Each side of a router's gantry stands on a welded steel box that runs along the bed. This part is the box's top, the seat for the gantry's foot.

- Datum: the inner face of the box's inner plate, and the box's middle along the bed.
- Below: that plate, 18.6 mm thick, and two walls 12.7 mm thick, centred at ±140 mm and reaching 94.8 mm out.
- Above: the foot, 9.4 to 93.4 mm out and from −152.5 to +125.5 mm along. It has M12 threads 51.4 mm out, at ±45 and ±105 mm, screwed from below with a 24 mm washer under each head.
- On the left side an 8 mm dowel at the middle of that line places the foot. The right side must be free to shift 1.5 mm each way before tightening.
- Load: 1.8 kN down, and up to 2,000 N m of tipping along the bed when the gantry runs into its end buffers.
- The seat must be flat after welding.
- 40 a year, one design for both sides.

The seat has to stay true after the box is welded, so I start from thick flat bar and finish it last. The piece is S235, 305 × 94.8 × 25 mm when finished, sawn and ground to width. It goes into the weld 26 mm thick, milled from 30 mm bar. Its seat is ground down that last millimetre, and its holes are drilled and reamed, only once the box is welded.

Between the walls it spans 267 mm. The weight gives 120 N m and the tipping about 1,000, so 1,120 N m on a section weakened by a 15 mm hole: (94.8 − 15) × 25² / 6 = 8,310 mm³, or 135 MPa, below the 225 at which S235 this thick yields.

The four holes are 15 mm for M12 screws, which gives the 1.5 mm of shift each way. The dowel's hole is blind, 14 mm deep and reamed 0.02 mm under 8 mm, so the dowel is pressed in and can't drop through. Both tops have this hole; the right one stays empty.

CAD program (CadQuery, mm):

```python
"""Box top."""

import cadquery as cq

LEAD_IN = 0.5
BLOCK_H = 40
PAD_T = 7.6
FRAME_HALF = 1038
BOX_L = 305
BOX_X = FRAME_HALF + PAD_T + BLOCK_H
DRIVE_PLATE_T = 18.6
BOX_TOP_T = 25
WEB_W = 76.2
BOX_W = DRIVE_PLATE_T + WEB_W
UPRIGHT_X = 1137
FOOT_SCREW_Y = (-105, -45, 45, 105)
FOOT_SCREW_HOLE, LONG_DOWEL_SEAT = 15, 14


def dowel_seats(part, at, d, depth):
    """Blind holes, reamed 0.02 under the m6 dowels that are pressed into them."""
    return (
        part.faces(">Z")
        .workplane(origin=(0, 0, 0))
        .pushPoints(at)
        .cskHole(d - 0.02, d + 2 * LEAD_IN, 90, depth)
    )


box_top = (
    cq.Workplane("XY")
    .box(BOX_W, BOX_L, BOX_TOP_T, centered=(False, True, False))
    .faces(">Z")
    .workplane(origin=(0, 0, 0))
    .pushPoints([(UPRIGHT_X - BOX_X, y) for y in FOOT_SCREW_Y])
    .hole(FOOT_SCREW_HOLE)
)

result = dowel_seats(box_top, [(UPRIGHT_X - BOX_X, 0)], 8, LONG_DOWEL_SEAT)
```
